This is the main body of a small 12 V push rod, and it ties the rear pin to the drive and to the square tube that guides the rod. With x forward from the body's rear face, a 4 mm cross pin sits at x = -4.5 in a fork for an 8 mm tongue; a gearmotor 12 wide and 10 high runs from 6.3 to 35.3, an 11 mm ball bearing from 36.7 to 41.7, and an 11.8 mm square tube end starts at 46.5, all on one axis, while a cover closes the underside 6.5 mm below it, clamping a 14 x 0.8 mm board. It takes 200 N along the axis either way, 25 mN m from the gearbox and, briefly, 30 N across at x = 178.3, indoors from -10 to +50 °C, within a 20 x 26 mm section; we need 20,000 a year. In use it swivels between the rear pin and a like one at the rod's front end, or is clamped by its body, which then holds it against the load across.

The side load governs. With the front face at x = 58.5, 30 N acts on a lever of 119.8 mm, or 3.6 N m. I hold the tube 12 mm deep and close the front 4 mm of the collar into a full ring, so that no joint is pried open.

PA6-GF30 is stiff enough and moulds lug, ribs and collar in one shot. The walls are 1.5 mm with 0.5° of draft. The underside is open, so the drive drops in and the mould's core pulls out the same way. A side slide forms the 4.1 mm pin hole, and a forward core forms the collar's bore.

That bore grips only the tube's four corners, 0.06 mm tight, and is relieved between them. Ribs in front of and behind the bearing take the thrust both ways. The rear one also grips the gearbox's front plate, and one more rib grips its rear plate, which takes the torque.

The model, in CadQuery:

```python
"""Housing."""

import math
import cadquery as cq

PIN_HOLE_D = 4.1  # takes an M4 screw or a 4 mm pin
EDGE_R = 1
LEAD_IN = 0.3
BREAK = 0.1
DRAFT = 0.5  # on the moulded walls
SLOPE = math.tan(math.radians(DRAFT))
BODY_L, BODY_W, BODY_H = 58.5, 18, 23
BEVEL_W, BEVEL_H = 2, 5
LUG_L, LUG_W, LUG_H = 8.5, 8, 9
REAR_PIN_X = -4.5
SEAM_Z = BEVEL_H - BODY_H / 2  # a seam lets the drive in: it runs along the lower bevels and crosses them behind the collar
WALL = 1.5
RIB = 1
NECK_W = 6.8
RING_X, SLOT_W, SLOT_R = 54.5, 8, 1.5  # the collar round the tube is a closed ring at the front; behind it a tongue of the cover fills a slot
REVEAL = 0.05  # a step at the seam hides the moulds' mismatch
FLOOR_Z = BODY_H / 2 - WALL
LIP_T, LIP_H, LIP_PLAY = 0.7, 1, 0.05  # lapped joint
SEAT_PLAY, FLOAT, SEAT_PRESS = 0.04, 0.1, 0.06  # round the bearing, beside motor and board, and on tube and gearbox
SCREW_XS = (3, 43.9)
SCREW_Y = 5
SCREW_PLACES = [(x, y) for x in SCREW_XS for y in (-SCREW_Y, SCREW_Y)]
PILOT_D, PILOT_DEPTH, BOSS_D = 1.4, 11, 3.2
CLEARANCE_D = 1.8
TUBE, TUBE_R = 12, 0.4  # an extrusion's corner radius
TUBE_SEAT = 12
SPIGOT = 11.8
TUBE_X = BODY_L - TUBE_SEAT
BEARING_X = 36.7
BEARING_D = 11
BEARING_W = 5
SHOULDER_D = 8.6
LEDGE = 0.8
RING_ROOM = 0.5
MOTOR_X = 26.3
MOTOR_D = 12
MOTOR_FLATS = 10
MOTOR_L = 20
GEARBOX_L = 9
PLATE_R = 0.5
GEARBOX_END_X = MOTOR_X + GEARBOX_L
CRADLE_X = 10.5
BOARD_W = 14
BOARD_T = 0.8
BOARD_Z = SEAM_Z + BOARD_T
BOARD_KEY_X = 17.5
BOARD_KEY_DEPTH = 1
SOCKET_X = 3.4


def mirrored(half):
    """A closed outline from its right half."""
    return [*half, *[(-y, z) for y, z in reversed(half) if y]]


def shell_section(wall=0):
    """The housing's section above the seam, or that of the room inside a wall."""
    side, top = BODY_W / 2 - wall, BODY_H / 2 - wall
    shoulder = -SEAM_Z - wall / 5
    return cq.Workplane("YZ").polyline(mirrored([
        (side, SEAM_Z),
        (side - SLOPE * (shoulder - SEAM_Z), shoulder),
        (side - (top - shoulder) * BEVEL_W / BEVEL_H, top),
    ])).close()


def slab(x, length, width, height):
    """A straight block on the seam that starts at x."""
    return cq.Workplane("XY", origin=(x, 0, SEAM_Z)).box(length, width, height, centered=(False, True, False))


def narrowing(x, length, width, height, z=SEAM_Z):
    """A block that starts at x and narrows upward by the draft."""
    return cq.Workplane("XY", origin=(x + length / 2, 0, z)).rect(length, width).extrude(height, taper=DRAFT)


def widening(x, length, width, height, z=SEAM_Z, y=0):
    """A block that starts at x and widens upward by the draft."""
    growth = 2 * SLOPE * height
    top = cq.Plane((x + length / 2, y, z + height), (1, 0, 0), (0, 0, -1))
    return cq.Workplane(top).rect(length + growth, width + growth).extrude(height, taper=DRAFT)


def notch(x, length, width, top, radius):
    """A notch across the housing's ribs, open to the seam, with a lead-in."""
    mouth = width / 2 + SLOPE * (top - SEAM_Z)
    return (
        cq.Workplane("YZ", origin=(x, 0, 0))
        .polyline(mirrored([(mouth + LEAD_IN, SEAM_Z), (mouth, SEAM_Z + LEAD_IN), (width / 2, top)]))
        .close()
        .extrude(length)
        .edges("|X and >Z")
        .fillet(radius)
    )


def round_notch(x, length, diameter):
    """A notch that ends in a half circle about the centre line."""
    mouth = diameter / 2 - SLOPE * SEAM_Z
    return (
        cq.Workplane("YZ", origin=(x, 0, 0))
        .polyline([
            (-diameter / 2, 0),
            (-mouth, SEAM_Z + LEAD_IN),
            (-mouth - LEAD_IN, SEAM_Z),
            (mouth + LEAD_IN, SEAM_Z),
            (mouth, SEAM_Z + LEAD_IN),
            (diameter / 2, 0),
        ])
        .threePointArc((0, diameter / 2), (-diameter / 2, 0))
        .close()
        .extrude(length)
    )


def square(width, radius):
    return cq.Sketch().rect(width, width).vertices().fillet(radius)


def collar_slot():
    """The slot that cores out the collar behind its ring."""
    x = TUBE_X - SLOPE * (BODY_H + TUBE) / 2
    outline = cq.Sketch().rect(RING_X - x, SLOT_W).vertices(">X").fillet(SLOT_R)
    return (
        cq.Workplane("XY", origin=((x + RING_X) / 2, 0, -BODY_H / 2))
        .placeSketch(outline)
        .extrude(BODY_H, taper=DRAFT)
    )


def collar():
    """The room that the housing's collar takes out of the cover."""
    return widening(TUBE_X + FLOAT, 2 * TUBE_SEAT, 2 * BODY_W, BEVEL_H, z=-BODY_H / 2).cut(collar_slot())


def facing_back(x):
    """A workplane across the housing that looks to the rear."""
    return cq.Workplane(cq.Plane((x, 0, 0), (0, 1, 0), (-1, 0, 0)))


def tube_seat():
    """The collar's bore. It grips the tube's four corners, and is relieved between them."""
    grip = SPIGOT - SEAT_PRESS
    growth = 2 * SLOPE * TUBE_SEAT
    long, short = SPIGOT + FLOAT + growth, SLOT_W - RIB + growth
    seat = cq.Workplane("YZ", origin=(TUBE_X, 0, 0)).placeSketch(square(grip, TUBE_R)).extrude(TUBE_SEAT)
    seat = seat.union(facing_back(BODY_L).rect(long, short).extrude(TUBE_SEAT, taper=DRAFT))
    seat = seat.union(facing_back(BODY_L).rect(short, long).extrude(TUBE_SEAT, taper=DRAFT))
    lead_in = (
        facing_back(BODY_L - LEAD_IN + RIB)
        .placeSketch(square(grip + 2 * RIB, TUBE_R + RIB))
        .extrude(RIB, taper=45)
    )
    return seat.union(lead_in)


def lip(height, play=0):
    """The lapped joint along both sides and the rear."""
    length, width = TUBE_X - RIB, BODY_W - 2 * WALL
    return (
        slab(WALL - LIP_T - play, length - WALL + LIP_T + 2 * play, width + 2 * (LIP_T + play), height)
        .edges("|Z and <X")
        .fillet(LIP_T + play)
        .cut(slab(WALL + play, length, width - 2 * play, height))
    )


def underside():
    """The body's shape below the seam."""
    side = BODY_W / 2 - REVEAL
    below_seam = cq.Plane((BODY_L / 2, 0, SEAM_Z), (1, 0, 0), (0, 0, -1))
    return (
        cq.Workplane("YZ")
        .polyline(mirrored([(side - BEVEL_W, SEAM_Z - BEVEL_H), (side, SEAM_Z)]))
        .close()
        .extrude(BODY_L)
        .intersect(cq.Workplane(below_seam).rect(BODY_L - 2 * REVEAL, 2 * BODY_W).extrude(BODY_H, taper=DRAFT))
        .edges()
        .filter(lambda e: e.Center().z < SEAM_Z - BREAK)
        .fillet(EDGE_R)
    )


depth, room_l, room_w = FLOOR_Z - SEAM_Z, BODY_L - 2 * WALL, BODY_W - 2 * WALL
bearing_end, front_plate_x = BEARING_X + BEARING_W, GEARBOX_END_X - RIB

# One block holds the bearing's front rib, the front screws and the collar
front = (
    widening(bearing_end - LEDGE, BODY_L, 2 * BODY_W, depth)
    .cut(narrowing(bearing_end + RIB, TUBE_X - bearing_end - 2 * RIB, NECK_W - 2 * SLOPE * SEAM_Z, depth))
    .cut(collar_slot())
)

room = (
    shell_section(WALL)
    .extrude(BODY_L)
    .edges("|X")
    .filter(lambda e: e.Center().z > 0)
    .fillet(WALL / 2)
    .intersect(narrowing(WALL, room_l, 2 * BODY_W, BODY_H))
)
# Ribs across for motor, gearbox and bearing, and two along the walls that key the board
for x, thickness in ((CRADLE_X - RIB / 2, RIB), (MOTOR_X, RIB), (front_plate_x, BEARING_X + LEDGE - front_plate_x)):
    room = room.cut(widening(x, thickness, BODY_W, depth))
key_y = BOARD_W / 2 - BOARD_KEY_DEPTH + 2 * FLOAT + RIB
for y in (-key_y, key_y):
    room = room.cut(widening(BOARD_KEY_X - RIB / 2, RIB, 2 * RIB, depth, y=y))
room = room.cut(front)
# Rear screw bosses, joined to the side walls, and two ledges that back the board behind its socket
boss_growth = 2 * SLOPE * depth
for side in (-1, 1):
    boss_top = cq.Plane((SCREW_XS[0], side * (SCREW_Y + BOSS_D / 2), FLOOR_Z), (1, 0, 0), (0, 0, -1))
    room = room.cut(
        cq.Workplane(boss_top)
        .slot2D(2 * BOSS_D + boss_growth, BOSS_D + boss_growth, 90)
        .extrude(depth, taper=DRAFT)
    )
    room = room.cut(widening(0, SOCKET_X, 2 * RIB, depth, z=BOARD_Z, y=side * NECK_W / 2))

housing = (
    shell_section()
    .extrude(BODY_L)
    .intersect(narrowing(0, BODY_L, 2 * BODY_W, BODY_H))
    .union(narrowing(-LUG_L, LUG_L + WALL, LUG_W, LUG_H, z=-LUG_H / 2))
    .edges()
    .filter(lambda e: e.Center().z > SEAM_Z + BREAK)
    .fillet(EDGE_R)
    .cut(cq.Workplane("XZ", origin=(REAR_PIN_X, 0, 0)).circle(PIN_HOLE_D / 2).extrude(LUG_W, both=True))
    .cut(room)
)
# The collar reaches under the tube
housing = housing.union(underside().intersect(collar()))
# Seats of the motor, and of the gearbox, which wedges between its ribs
plates_x = MOTOR_X - RIB
housing = housing.cut(notch(CRADLE_X - RIB, 2 * RIB, MOTOR_D + 2 * FLOAT, MOTOR_FLATS / 2, MOTOR_D / 4))
housing = housing.cut(slab(CRADLE_X - RIB, 2 * RIB, room_w, BOARD_T))
housing = housing.cut(
    notch(plates_x, 2 * GEARBOX_L, MOTOR_D - SEAT_PRESS, MOTOR_FLATS / 2, PLATE_R)
    .union(slab(plates_x, 2 * GEARBOX_L, room_w, BOARD_T))
    .intersect(narrowing(plates_x, GEARBOX_END_X + 2 * FLOAT - plates_x, BODY_W, depth))
)
# Seats of bearing and tube, and the way between them
housing = housing.cut(
    round_notch(GEARBOX_END_X, 2 * BEARING_W, SHOULDER_D)
    .intersect(narrowing(MOTOR_X, bearing_end + RING_ROOM - MOTOR_X, BODY_W, depth))
)
flare = SLOPE * (SHOULDER_D / 2 - SEAM_Z)
housing = housing.cut(
    round_notch(BEARING_X - RIB, BEARING_W + 2 * RIB, BEARING_D + SEAT_PLAY)
    .intersect(narrowing(BEARING_X - flare, BEARING_W + 2 * flare, BODY_W, depth))
)
housing = housing.cut(round_notch(bearing_end, TUBE_X + RIB - bearing_end, NECK_W))
housing = housing.cut(tube_seat())
# Stop behind the motor
stop_x = MOTOR_X - MOTOR_L - 2 * FLOAT - RIB
housing = housing.union(widening(stop_x, RIB, MOTOR_D / 2, FLOOR_Z - MOTOR_D / 4, z=MOTOR_D / 4))
# Groove for the cover's lip, and the screws' pilot holes
housing = housing.cut(lip(LIP_H + 2 * LIP_PLAY, LIP_PLAY))
for x, y in SCREW_PLACES:
    place = cq.Vector(x, y, SEAM_Z)
    housing = housing.cut(cq.Workplane(obj=cq.Solid.makeCone(PILOT_D / 2, PILOT_D / 2 - SLOPE * PILOT_DEPTH, PILOT_DEPTH, place)))
    housing = housing.cut(cq.Workplane(obj=cq.Solid.makeCone(CLEARANCE_D / 2, CLEARANCE_D / 2 - LEAD_IN, LEAD_IN, place)))

result = housing
```
